A wheelchair's backrest cushion needs a cloth cover that comes off for washing. Board and foam together measure 419 mm high, 399 mm wide and 35 mm thick, with edges rounded about 16 mm toward the user and 3 mm at the back. Separate side pieces close its two ends and are sewn on. The cushion lies against three cross tubes of 19 mm; measured down from its middle, they are at −54.5, 48 and 190 mm. Straps 38 mm wide hold it, sewn to the cover's back at −106, −3 and 99 mm. The board, itself 399 mm wide and 4 mm thick, is stiff and glued to the foam; it must go in and out without unpicking a seam. The zip that the chair's cushions share is 6 mm wide and opens over 380 mm. One is needed per chair, 200 a year.

I cut the cover as a single panel of 0.5 mm fabric that runs right round the cushion, over front, top, back and bottom. That leaves no seam on the face the user leans on or along its top and bottom edges; the only long seams are those to the side pieces and one across the back, where the panel's two ends are sewn together.

The cover opens at one end, because the board can't pass a zip across the back. The shared zip, opened, makes a loop of 2 × 380 = 760 mm, while the board alone is 2 × (399 + 4) = 806 mm round, and 2 × (399 + 35) = 868 mm with its foam. Even an opening over the full width of 400 mm would give only 800 mm.

At the end the stiff board slides straight out. One side piece is sewn to the panel along the back only, where tubes and straps lie; a zip joins it along the bottom, the front and the top. The shared zip is too short for that. It takes one of about 470 mm: 388 mm along the front, 2 × 25 mm round the front corners and 2 × 16.5 mm on to the corners at the back. Unzipped, the side piece folds away and leaves the whole end open, 419 × 35 mm inside, which is the section of board and foam.

The zip lies in the end, beside the side piece, and not on the face the user leans on. So the panel keeps its full width of 400 mm, and the room for the zip comes off the side piece. I ask that piece's designer to cut this one 6 mm smaller along its three zipped edges: 407 × 29 mm instead of 419 × 35 mm.

The place of the seam across the back is settled by what lies behind the cushion. Between the lowest strap, which ends at 118 mm, and the lowest tube, which begins at 180 mm, there is free room. It lies at 135 mm, so no tube presses on it and no strap is sewn across it.

The part in CadQuery (millimetres):

```python
"""Back cover, lying on its back: X runs down from the cushion's middle, Y across it, and Z from its back toward the user."""

import cadquery as cq

BACK_CUSHION = (420, 400, 36)
CLOTH = 0.5

PAD_EDGE = 16
PAD_FOOT = 3.5


def cushion_side(size, inset):
    """A cushion's section, inset from its outside and run across its full width."""
    return (
        cq.Workplane("XY", origin=(0, 0, inset))
        .box(size[0] - 2 * inset, size[1], size[2] - 2 * inset, centered=(True, True, False))
        .edges("|Y and <Z")
        .fillet(PAD_FOOT - inset)
        .edges("|Y and >Z")
        .fillet(PAD_EDGE - inset)
    )


size = BACK_CUSHION

# The panel's ends are sewn together across the back at X = 135, between the lowest strap and the lowest tube. The zip joins a side piece at one end
cover = cushion_side(size, 0).cut(cushion_side(size, CLOTH))

result = cover
```
